A pelvis pad moves in and out on two parallel 20 mm rods. Each rod needs a guide that hangs under a steel plate; that makes 120 guides a year.

Datum: the rod's axis, and the plate's front edge.
- The plate's underside is 30 mm above the axis.
- It has M6 threads 18 mm to each side of the rod, 8 and 42 mm behind the edge, and is 8 mm thick.
- The rod runs in two bought lined bushes, 23 mm outside and 20 mm long.
- A crossbar on the rods must land on the guide's rear face, 50 mm behind the edge, to end the pad's forward travel.
- The patient's 4.5 kN push passes 14 mm above the two rods. The pad unit weighs 5 kg and hangs about 100 mm ahead.
- There is 50 mm of room toward the machine's middle. Indoors, no greasing.

The push itself runs along the rods, so the guide only has to resist tipping. That is 4.5 kN × 14 mm / 2 = 32 N m a rod, and the pad's weight takes 2 to 3 N m off that. One bush at each end of a 50 mm block puts their middles 30 mm apart, so each takes about 1 kN, or 2.5 MPa on its lining.

The block is sawn from 6061 bar, 50 mm wide and 48 mm high. Aluminium is strong enough here, and reams well for the pressed bushes. A single 23 mm bore runs right through, so both bushes are in line from one pass. The block reaches 30 mm up to the plate and 18 mm below the axis, which leaves 6.5 mm under the bore.

Four 6.6 mm holes run through the full height for long M6 screws from below. They miss the bore by 3.2 mm. The square rear face is the travel stop, so nothing is added for it.

The model, in build123d:

```python
"""Seat guide. x = 0 and z = 0 are its rod's axis; y runs rearward, and the plate's front edge lies at y = 4."""

from build123d import *

CLEAR = {3: 3.4, 4: 4.5, 5: 5.5, 6: 6.6, 8: 9, 10: 11, 12: 13, 16: 17.5}  # clearance holes, ISO 273
COLUMN_TOP = 1088
TOP_T = 8
ROD_W = 1050
ROD_BUSH = (23, 20)
GUIDE_WIDE, GUIDE_HIGH, GUIDE_V, GUIDE_HOLES = 50, 48, (4, 54), [(x, v) for x in (-18, 18) for v in (12, 46)]
LOW = (Align.CENTER, Align.CENTER, Align.MIN)
Y = Vector(0, 1, 0)
Z = Vector(0, 0, 1)


def at(point, way, across=None):
    """A place whose z points along way, and whose x along across."""
    return Plane(origin=point, x_dir=across, z_dir=way).location


def drill(point, way, d, depth):
    """A hole from point, along way."""
    with Locations(at(point, way)):
        Cylinder(d / 2, depth, align=LOW, mode=Mode.SUBTRACT)


def block(x0, x1, y0, y1, z0, z1, mode=Mode.ADD):
    """A box between its faces."""
    with Locations(((x0 + x1) / 2, (y0 + y1) / 2, (z0 + z1) / 2)):
        Box(abs(x1 - x0), abs(y1 - y0), abs(z1 - z0), mode=mode)


GUIDE_TOP = COLUMN_TOP - TOP_T

top = GUIDE_TOP - ROD_W
with BuildPart() as guide:
    block(-GUIDE_WIDE / 2, GUIDE_WIDE / 2, *GUIDE_V, top - GUIDE_HIGH, top)
    drill((0, GUIDE_V[0], 0), Y, ROD_BUSH[0], GUIDE_V[1] - GUIDE_V[0])
    for point in GUIDE_HOLES:
        drill((*point, top), -Z, CLEAR[6], GUIDE_HIGH)

result = guide.part
```
